Lower half of an open payload platform that hangs under a drone. A 1.2 mm aluminium deck, 304 x 316 mm with large windows, lies on top.

Datum: centre of the deck's underside, y toward the tail.

- Deck: M3 nuts at x ±28, ±84, ±140 along y ±145, and at y ±29, ±87 along x ±140. Their screws come from below.
- Payload: M4 through-holes at (±47,±152.5), (±128,±152.5), (±146.5,±60).
- Four hanger feet stand on the deck, each with an M4 screw from above at (±118.5,-64), (±131,121).
- A hollow steel bar, 4 mm across and 120 long, lies along the rear edge, its axis at y 160, z 0.6. A tether can push it forward with 103 N.
- Payload 5 kg; 54 N fore and aft in a skidding landing.
- Rain must run out. Low mass matters.
- 50 a year.

Thin sheet alone would sag between the four feet. The tray stiffens it from below: a 1 mm skin 9.3 mm deep, with 1 mm ribs on a 56 x 58 mm grid. Sintered PA12 gives such thin ribs and all the bosses without a mould, which 50 a year wouldn't repay. It is built on edge, so that it stays flat, then painted.

The sides drop straight for 2.8 mm and then slope in by 16 mm. Twenty edge screws sit in deep counterbores. Bosses of 14 mm at the hanger feet hold melted-in M4 inserts, and the payload's holes have bosses of their own.

Ribs would trap water in every cell. Openings 6 mm wide and 2 high join the cells at the floor, and a gutter round the edge leads the water out through the screws' counterbores.

A round bed in the rear edge holds the bar, which is glued in, so that the tether's loop rubs on steel. The bed ends at y 160.3, just behind the bar's axis, which still carries the bar and clears a loop that leans 30 degrees forward by 0.3 mm. A bed under the whole bar, to y 162.55, would stand out 0.5 mm behind it, and the loop would rub on plastic.

The model, in build123d:

```python
"""Platform tray. z = 0 is the deck's top, 1.2 mm above the brief's datum."""

import math
from build123d import *

CLEAR = {3: 3.4, 4: 4.5, 5: 5.5, 6: 6.6}  # clearance holes, ISO 273
PRINT_GAP = 0.3
FLANGE_Z = -4
PLATFORM, PLATFORM_Y, PLATFORM_Z, PLATFORM_R = (304, 316), -168, -179, 10
DECK_T, TRAY_H, TRAY_BAND, TRAY_BEVEL = 1.2, 9.3, 2.8, 16
GRID = (56, 58)  # pitch of edge screws and ribs, five bays each way
TRESTLE_T, TRESTLE_BEND_R, TRESTLE_FOOT = 4, 5, 18
POSTS = [((81.5, -155), -90, 58, 37, 23), ((76.5, -117), 52, 70, 0, 20)]  # top, heading, run, side step, width
WEAR_BAR = (4, 0.5, 120)
BED_REAR = 0.25  # the bar's bed ends this far behind its axis, clear of a loop that leans 30 degrees forward
GLUE_GAP = 0.1
TRAY_T = 1
TRAY_BOSS_D = 9
TRAY_SEAT = -6
LIMBER = (6, 2)
PAYLOAD_X, PAYLOAD_Y, PAYLOAD_EDGE = (47, 128), 60, 5.5
UP = (Align.CENTER, Align.CENTER, Align.MIN)


def polar(radius, angle):
    return radius * math.cos(math.radians(angle)), radius * math.sin(math.radians(angle))


def both_sides(points):
    return [(side * x, *rest) for x, *rest in points for side in (1, -1)]


def contour(corners, inset=0, height=lambda y: 0):
    """A wire through anticlockwise corners (x, y, radius), drawn in by inset and lifted to height(y)."""
    points = [Vector(x, y) for x, y, _ in corners]
    runs = []
    for k, point in enumerate(points):
        into, out = (point - points[k - 1]).normalized(), (points[(k + 1) % len(points)] - point).normalized()
        turn = math.atan2(into.cross(out).Z, into.dot(out))
        middle = Vector(-(into + out).Y, (into + out).X).normalized()
        corner = point + middle * (inset / math.cos(turn / 2))
        radius = max(corners[k][2] - math.copysign(inset, turn), 0.5) if corners[k][2] else 0
        reach, bulge = radius * abs(math.tan(turn / 2)), math.copysign(radius / math.cos(turn / 2) - radius, turn)
        runs.append([p + Vector(0, 0, height(p.Y)) for p in (corner - into * reach, corner + middle * bulge, corner + out * reach)])
    edges = []
    for k, (start, crown, end) in enumerate(runs):
        edges.append(Edge.make_line(runs[k - 1][2], start))
        if corners[k][2]:
            edges.append(Edge.make_three_point_arc(start, crown, end))
    return Wire(edges)


def outline(corners, inset=0, plane=Plane.XY):
    return plane * Face(contour(corners, inset))


def oblong(x0, y0, x1, y1, radius):
    return [(x1, y0, radius), (x1, y1, radius), (x0, y1, radius), (x0, y0, radius)]


def level(z):
    return Plane.XY.offset(z)


def spot(place, x=0, y=0, z=0):
    return tuple((place * Pos(x, y, z)).position)


def post_shape(run):
    """Bend angle and straight length of a platform post that steps out by run between its tabs."""
    drop, r = FLANGE_Z - PLATFORM_Z - TRESTLE_T, TRESTLE_BEND_R + TRESTLE_T / 2
    angle = math.atan2(drop, run)
    return math.degrees(angle), (drop - 2 * r * (1 - math.cos(angle))) / math.sin(angle)


def post_foot(post):
    """Where a post's foot tab begins, on the platform; x points along the tab."""
    top, heading, run, step, _ = post
    angle, length = post_shape(run)
    out = 2 * (TRESTLE_BEND_R + TRESTLE_T / 2) * math.sin(math.radians(angle)) + polar(length, angle)[0]
    return Location((*top, PLATFORM_Z), (0, 0, heading)) * Pos(out, step, 0)


def grid(size, centre=(0, 0)):
    return [(centre[0] + sx * size[0] / 2, centre[1] + sy * size[1] / 2) for sx in (1, -1) for sy in (1, -1)]


EDGE_SCREWS = [(i * GRID[0] / 2, j * GRID[1] / 2) for i in range(-5, 6, 2) for j in range(-5, 6, 2) if 5 in (abs(i), abs(j))]
PAYLOAD_HOLES = ([at for x in PAYLOAD_X for at in grid((2 * x, PLATFORM[1] - 2 * PAYLOAD_EDGE))]
                 + grid((PLATFORM[0] - 2 * PAYLOAD_EDGE, 2 * PAYLOAD_Y)))
FOOT_BOLTS = both_sides([(x, y - PLATFORM_Y) for x, y, _ in (spot(post_foot(post), TRESTLE_FOOT / 2) for post in POSTS)])
WEAR_BAR_AT = ((PLATFORM[1] + WEAR_BAR[0] + GLUE_GAP) / 2, -DECK_T / 2)


def pegs(at, d, z0, z1):
    """Upright cylinders, for a row of bosses or holes."""
    return [Solid.make_cylinder(d / 2, z1 - z0, Plane((x, y, z0))) for x, y in at]


def tray_body(wall=0.0):
    top, low = -DECK_T + bool(wall), -DECK_T - TRAY_H + wall
    with BuildPart() as body:
        loft([outline(oblong(-PLATFORM[0] / 2 + inset, -PLATFORM[1] / 2 + inset, PLATFORM[0] / 2 - inset, PLATFORM[1] / 2 - inset, PLATFORM_R), 0, level(z))
              for inset, z in ((wall, top), (wall, -DECK_T - TRAY_BAND + wall * 0.7), (TRAY_BEVEL + wall * 0.2, low))], ruled=True)
    return body.part


def rods(at, d, x0, x1):
    """Cylinders along x, at (y, z)."""
    return [Solid.make_cylinder(d / 2, x1 - x0, Plane((x0, y, z), z_dir=(1, 0, 0))) for y, z in at]


low, top = -DECK_T - TRAY_H, -DECK_T
with BuildPart() as ribs:
    with Locations((0, 0, low)):
        with GridLocations(GRID[0], 0, 4, 1):
            Box(TRAY_T, PLATFORM[1], TRAY_H, align=UP)
        with GridLocations(0, GRID[1], 1, 4):
            Box(PLATFORM[0], TRAY_T, TRAY_H, align=UP)
    with Locations((0, 0, low + TRAY_T)):  # limber holes join the cells
        with GridLocations(GRID[0], 0, 5, 1):
            Box(LIMBER[0], 4 * GRID[1], 2 * LIMBER[1], mode=Mode.SUBTRACT)
        with GridLocations(0, GRID[1], 1, 5):
            Box(4 * GRID[0], LIMBER[0], 2 * LIMBER[1], mode=Mode.SUBTRACT)
    add(pegs(EDGE_SCREWS, TRAY_BOSS_D, low, top) + pegs(PAYLOAD_HOLES, TRAY_BOSS_D + 2, low, top) + pegs(FOOT_BOLTS, 14, low, top))
    with BuildSketch(level(low + TRAY_T)):  # a gutter drains them through the counterbores of the edge screws
        Rectangle(5 * GRID[0] - 2, 5 * GRID[1] - 2)
        Rectangle(5 * GRID[0] - 2 * LIMBER[0], 5 * GRID[1] - 2 * LIMBER[0], mode=Mode.SUBTRACT)
    extrude(amount=LIMBER[1], mode=Mode.SUBTRACT)
    add(tray_body(TRAY_T / 2), mode=Mode.INTERSECT)
with BuildPart() as tray:
    add(tray_body())
    add(tray_body(TRAY_T), mode=Mode.SUBTRACT)
    add(ribs.part)
    add(pegs(EDGE_SCREWS, CLEAR[3], low, top), mode=Mode.SUBTRACT)
    add(pegs(EDGE_SCREWS, 6.4, low, TRAY_SEAT), mode=Mode.SUBTRACT)
    add(pegs(PAYLOAD_HOLES, CLEAR[4], low, top), mode=Mode.SUBTRACT)
    add(pegs(PAYLOAD_HOLES, 8, low, top - TRAY_BAND + 0.3), mode=Mode.SUBTRACT)
    add(pegs(FOOT_BOLTS, 5, top - 7.5, top), mode=Mode.SUBTRACT)
    with Locations((0, WEAR_BAR_AT[0] + BED_REAR, top)):  # the wear bar's bed
        Box(WEAR_BAR[2] + 4, (WEAR_BAR[0] + 1) / 2 + BED_REAR, TRAY_BAND - 0.4, align=(Align.CENTER, Align.MAX, Align.MAX))
    add(rods([WEAR_BAR_AT], WEAR_BAR[0] + GLUE_GAP, -(WEAR_BAR[2] + PRINT_GAP) / 2, (WEAR_BAR[2] + PRINT_GAP) / 2), mode=Mode.SUBTRACT)

result = tray.part
```
